A cart's worm gearbox, 300 a year, is bolted to a side plate by one face, and its other face needs support against a chain that pulls with up to 940 N, 28 mm beyond that face. Taking the output shaft as datum, the free face has a 60 mm spigot and four M6 threads on a 75 mm circle at 45 degrees; the frame's front plate stands square to it, 76 mm ahead, with 26 mm free between plate and gearbox. The same part carries the chain's case on two M5 posts, 43 mm behind and 111 mm below the shaft and 25 mm behind and 65 mm below, and a chain tensioner on an M8 bolt that moves from 20 mm ahead and 100 mm below to 9 mm behind and 93 mm below.

Without support the chain would tilt the gearbox on its one face, so I tie the free face to the front plate with a single folded angle. It is laser-cut from 2.66 mm S235 and powder coated. The web lies flat on the gearbox, with a 60.3 mm opening for the spigot and four 6.6 mm holes, and takes the pull in its own plane, where sheet is stiff.

The foot turns into the 26 mm gap and holds two M6 clinch nuts, 70 mm apart, so its bolts go in from the front. They stand about 21 mm out from the web, which makes the foot the softest place and the one to test. A tail reaches down for the case's two M5 clinch nuts and an 8.5 mm slot with 30 mm of travel for the tensioner.

CAD program (CadQuery, mm):

```python
"""Gear steady. Ties the gear case's inner face to the front plate, against the drive chain's pull. Its tail carries that chain's case and idler.
The origin is the cart's: x runs across from its middle, y ahead from its rear axle, z up from the ground. The output shaft lies along x at y = 593.3, z = 320.7, and the gear case's inner face at x = 32."""

import math
import cadquery as cq

PLATE = 2.66
BEND_R = {PLATE: 3}
CLINCH = {4: (5.4, 7.9, 2), 5: (6.4, 8.7, 2), 6: (8.7, 11, 4)}  # self-clinching nuts: hole, body, height
CHAIN_08B = (12.7, 8.51, 7.75, 11.8, 7.2)
TYRE_D = 260
AXLE_Z = TYRE_D / 2
WHEELBASE = 520
INSIDE = 103  # half the width between the side plates
FRAME_FRONT = 672
REEL = (265, 500)
CHAIN_SLACK = 0.4


def centres(chain, links, teeth):
    """The distance between two sprockets on which a chain of so many links lies with a little slack."""
    small, large = (chain[0] / 2 / math.sin(math.pi / n) for n in teeth)
    distance = chain[0] * (links - sum(teeth) / 2) / 2
    for _ in range(9):
        a = math.asin((small - large) / distance)
        distance = chain[0] * (links - teeth[0] * (0.5 + a / math.pi) - teeth[1] * (0.5 - a / math.pi)) / 2 / math.cos(a)
    return distance - CHAIN_SLACK


def meeting(a, from_a, b, from_b):
    """The point at these distances from a and b, to the right of the line from a to b."""
    length = math.dist(a, b)
    angle = math.atan2(b[1] - a[1], b[0] - a[0]) - math.acos((from_a**2 + length**2 - from_b**2) / (2 * from_a * length))
    return a[0] + from_a * math.cos(angle), a[1] + from_a * math.sin(angle)


DRIVE = (CHAIN_08B, 52, (13, 26))
WIND = (CHAIN_08B, 80, (18, 24))
FRONT_AXLE = (WHEELBASE, AXLE_Z)
COUNTER = meeting(FRONT_AXLE, centres(*DRIVE), REEL, centres(*WIND))
GEAR_W = 71
GEAR_SPIGOT = 60
GEAR_BOLT_CIRCLE = 75
IDLER_D = 24
IDLER_TRAVEL = 30
STEADY_X, STEADY_Z, STEADY_BOLTS = INSIDE - GEAR_W, (262, 368), ((52, 280), (52, 350))
DRIVE_CASE = ((FRONT_AXLE, COUNTER), (85, 135), (DRIVE[2][::-1], -110))  # shafts, posts, idler


def polar(centre, diameter, angles):
    return [(centre[0] + diameter / 2 * math.cos(math.radians(a)), centre[1] + diameter / 2 * math.sin(math.radians(a))) for a in angles]


def post_holes(case):
    """(y, z) of a chain case's two posts."""
    (first, second), posts, _ = case
    length = math.dist(first, second)
    return [tuple(a + (b - a) * distance / length for a, b in zip(first, second)) for distance in posts]


def idler_slot(case):
    """(y, z) of the idler's axis on a new chain, and at the inner end of its slot."""
    (first, second), _, (teeth, along) = case
    r1, r2 = (CHAIN_08B[0] / 2 / math.sin(math.pi / n) for n in teeth)
    angle = math.atan2(second[1] - first[1], second[0] - first[0])
    angle += math.copysign(math.acos((r1 - r2) / math.dist(first, second)), along)
    out = (math.cos(angle), math.sin(angle))
    reach = r1 + (CHAIN_08B[1] + IDLER_D) / 2
    start = (first[0] + out[0] * reach + out[1] * along, first[1] + out[1] * reach - out[0] * along)
    return [(start[0] - out[0] * d, start[1] - out[1] * d) for d in (0, IDLER_TRAVEL)]


GEAR_BOLTS = polar(COUNTER, GEAR_BOLT_CIRCLE, (45, 135, 225, 315))
GEAR_OPENING = {GEAR_SPIGOT + 0.3: [COUNTER], 6.6: GEAR_BOLTS}

(low, high), back, web, (y, z), idler = STEADY_Z, FRAME_FRONT - PLATE, STEADY_X - PLATE, post_holes(DRIVE_CASE)[0], idler_slot(DRIVE_CASE)
end = STEADY_BOLTS[0][0] + 13

# folded flange against the front plate
flange = (
    cq.Workplane("XY", origin=(0, 0, low))
    .polyline([(end, back), (web, back), (web, back - 30), (STEADY_X, back - 30), (STEADY_X, back - PLATE), (end, back - PLATE)])
    .close()
    .extrude(high - low)
    .edges("|Z and <X and >Y")
    .fillet(BEND_R[PLATE] + PLATE)
    .edges(cq.selectors.NearestToPointSelector((STEADY_X, back - PLATE, (low + high) / 2)))
    .fillet(BEND_R[PLATE])
)

# web on the gear case, with its tail
side = (
    cq.Workplane("YZ", origin=(web, 0, 0))
    .polyline([(back - 15, low), (back - 15, high), (COUNTER[0] - 50, high), (COUNTER[0] - 50, low), (y - 14, z - 14), (idler[0][0] + 14, z - 14), (idler[0][0] + 14, low)])
    .close()
    .extrude(PLATE)
    .edges("|X")
    .fillet(8)
)
for d, places in (*GEAR_OPENING.items(), (CLINCH[5][0], post_holes(DRIVE_CASE))):
    side = side.pushPoints(places).circle(d / 2).cutThruAll()

(y1, z1), (y2, z2) = idler
side = (
    side.pushPoints([((y1 + y2) / 2, (z1 + z2) / 2)])
    .slot2D(IDLER_TRAVEL + 8.5, 8.5, math.degrees(math.atan2(z2 - z1, y2 - y1)))
    .cutThruAll()
)

bolts = (
    cq.Workplane("XZ", origin=(0, back, 0))
    .pushPoints(STEADY_BOLTS)
    .circle(CLINCH[6][0] / 2)
    .extrude(2 * PLATE, both=True)
)

result = flange.union(side).cut(bolts)
```
